Three drive cages slide into a tower server from the front, and their left sides need support near the rear; another wall carries the right side of the lowest one only. Take the case's middle plane, the chassis front and the ground as datum. The cages are 134 mm wide and 120 mm high, with left faces 68.4 mm left of the middle, centres at heights of 98, 226 and 370 mm, and rear ends 112 mm behind the front. The steel tub's left wall has its inner face at 85 mm, and its floor and roof are at heights of 19.5 and 460.5 mm. A full cage weighs up to 3.5 kg. Upright, the part takes about 9 N from the lowest cage and up to 17 N from each of the others; with the server lying on its left side, 17 N from each. The gap beside the cages is free from 60 to 112 mm behind the front. Yearly need: 40,000.

One piece can serve all three cages, and that also fixes their spacing. It is an angle of 1 mm galvanised steel, blanked and bent once in a progressive die. A 13 mm flange lies on the tub wall for spot welds, and a 28 mm web stands across the case 90 mm behind the front.

Three notches in the web follow the cages with 0.4 mm of clearance, so a cage slides in freely and can't drop far. Between the notches, fingers reach about 12 mm under the cages.

The lowest gap between cages is only 8 mm, so its finger is 7.2 mm high. Loaded on edge with 17 N at its tip, it sees 17 × 12 / (7.2² / 6) = 24 MPa. When the server lies on its side, the 16 mm strip left beside each notch carries the cage, also on edge.

The part in CadQuery (millimetres):

```python
"""Cage guide."""

import cadquery as cq

SIDE = 87
BOTTOM = 17.5
TOP = 462.5
T = 1
LEFT, FLOOR, ROOF = -SIDE + 2 * T, BOTTOM + 2 * T, TOP - 2 * T  # inside faces of the tub
CAGE_X = -1.4
CAGE_LEVELS = (98, 226, 370)
CAGE_W = 67
CAGE_H = 60
CAGE_GUIDE_Y = 90

# Carries the left sides of the drive cages near their rear ends
x, y = LEFT + T / 2, CAGE_GUIDE_Y
guide = (
    cq.Workplane("XY", origin=(0, 0, FLOOR + 2))
    .moveTo(x - T / 2, y + 13)
    .lineTo(x - T / 2, y + 1.5 * T)
    .tangentArcPoint((x + 1.5 * T, y - T / 2), relative=False)
    .lineTo(x + 28, y - T / 2)
    .lineTo(x + 28, y + T / 2)
    .lineTo(x + 1.5 * T, y + T / 2)
    .tangentArcPoint((x + T / 2, y + 1.5 * T), relative=False)
    .lineTo(x + T / 2, y + 13)
    .close()
    .extrude(ROOF - FLOOR - 4)
)

cage_edge = CAGE_X - CAGE_W - 0.4
windows = (
    cq.Workplane("XZ", origin=(0, y, 0))
    .pushPoints([(cage_edge / 2, z) for z in CAGE_LEVELS])
    .rect(-cage_edge, 2 * (CAGE_H + 0.4))
    .extrude(T, both=True)
)

result = guide.cut(windows)
```
